- Job: carries the battery of an indoor delivery robot and stops it from sliding forward.
- Datum: centre of the pack in plan; heights from the top of the supports.
- Pack: 300 wide, 175 long, 200 high, 12 kg. It slides in and out from the rear, on its flat underside.
- Supports: two steel tubes of the painted, welded frame, each 20 wide and 160 long, centred 60 to either side.
- Neighbours: a hold-down has its legs 153 to either side. A removable stop begins 88 behind the centre. Electronics begin 106 ahead. The wheel suspension's rocking arms end 98 ahead, at the height of the lip, and begin 143 to either side.
- Loads: 118 N of weight; 26 N forward in a full stop at 2.2 m/s².
- Dry indoor air, constant small vibration.
- 200 a year.

The pack needs a smooth floor, one stop in front and nothing in its way at the rear. A single folded sheet does that: 1.5 mm DC01, laser-cut, with one bend. Steel lets it be welded to the two tubes and coated with the frame, so no screw heads stand under the sliding pack.

The floor is 290 wide, 5 short of the pack on each side, so its edges stay clear of the hold-down's legs. It ends flush with the pack's rear face, 0.5 short of the removable stop.

The front lip stands 25 high. Its inner face is 1.5 ahead of the pack, the same as the bend's inside radius, so the pack's lower edge stands where the bend begins. If the pack slides in a full stop, the bend catches that edge before the lip does: even without friction, with 74 N of the pack's weight and tilt on the edge, 26 N push it only 0.5 forward and less than 0.1 up. At 26 N over a 290 mm width the lip is barely loaded; 1.5 mm is chosen for welding and handling.

CAD program (build123d, mm):

```python
"""Battery tray."""

import math
from build123d import *

BATTERY = (300, 175, 200)
TRAY_T = 1.5


def outline(points):
    """A face through (x, y) or (x, y, radius) corners."""
    corners, ends = [Vector(*p[:2]) for p in points], []
    for k, (corner, point) in enumerate(zip(corners, points)):
        radius = point[2] if len(point) > 2 else 0
        back, on = (corners[k - 1] - corner).normalized(), (corners[(k + 1) % len(corners)] - corner).normalized()
        half = math.radians(back.get_angle(on)) / 2
        reach = radius / math.tan(half)
        ends.append((corner + back * reach, corner + (back + on).normalized() * (radius / math.sin(half) - radius) if radius else None, corner + on * reach))
    edges = []
    for (start, middle, end), (following, _, _) in zip(ends, ends[1:] + ends[:1]):
        edges += [Edge.make_three_point_arc(start, middle, end)] if middle is not None else []
        edges += [Edge.make_line(end, following)] if (following - end).length > 1e-6 else []
    return Face(Wire(edges))


def inset(points, t):
    """The same path, t further to its left."""
    corners = [Vector(*p[:2]) for p in points]
    lefts = [Vector(0, 0, 1).cross(b - a).normalized() for a, b in zip(corners, corners[1:])]
    return [tuple(c + (a + b) * (t / (1 + a.dot(b))))[:2] for c, a, b in zip(corners, lefts[:1] + lefts, lefts + lefts[-1:])]


def folded(points, t):
    """The section of a sheet that lies to the left of the path. A corner's third number is its inside radius, else t."""
    near, far = [p[:2] for p in points], inset(points, t)
    for k in range(1, len(points) - 1):
        a, b, c = (Vector(*p[:2]) for p in points[k - 1:k + 2])
        radius, turns_left = points[k][2] if len(points[k]) > 2 else t, (b - a).cross(c - b).Z > 0
        near[k], far[k] = (*near[k], radius + t * turns_left), (*far[k], radius + t * (not turns_left))
    return outline(near + far[::-1])


half, front, rear = BATTERY[0] / 2, -BATTERY[1] / 2 - 2 * TRAY_T, BATTERY[1] / 2
with BuildPart() as tray:
    with BuildSketch(Plane.YZ):  # the lip in front stops the battery
        add(folded([(front, 25), (front, 0), (rear, 0)], TRAY_T))
    extrude(amount=half - 5, both=True)

result = tray.part
```
